Two 10 mm bars run on in line across each section joint of a basket floor, with 1 mm between their ends. Design the sleeve that bridges them. It is welded to the rear bar at the works; the front bar, with a 1 mm chamfer, slides in when the owner plugs the sections together.

Taking x = 0 at the rear bar's end, 12 mm ribs leave free space from x = -32 to +31. The rib tops are level with the undersides of the bars, so anything thicker than the bars has to stay inside that space.

A box foot can put 223 N on the joint, where the ribs are up to 93 mm apart, and 1.5 times that over bumps. Powder on both sliding faces takes about 0.3 mm on diameter. Four in each basket: 80,000 a year.

The space between the ribs sets the length. At 60 mm, centred on the rear bar's end, the sleeve clears the ribs by 1 mm or more and still holds 30 mm of one bar and 29 mm of the other.

For the section I take S235 tube, 12 mm outside with a 0.7 mm wall. The 10.6 mm bore gives 0.6 mm of play, so about 0.3 mm is left after coating. The modulus is 66 mm³; 223 N in the middle of a 93 mm bay makes 5.2 N m and 78 MPa, or about 117 over bumps, with yield at 235.

There is no screw or stop in it, as it only has to carry the bending across. The tube is sawn and then tumbled, because a burr inside would scrape the powder off the entering bar.

The model, in CadQuery:

```python
"""Coupler."""

import cadquery as cq

COUPLER_D = 12
COUPLER_L = 60
COUPLER_WALL = 0.7

result = (
    cq.Workplane("YZ", origin=(-COUPLER_L / 2, 0, 0))
    .circle(COUPLER_D / 2)
    .circle(COUPLER_D / 2 - COUPLER_WALL)
    .extrude(COUPLER_L)
)
```
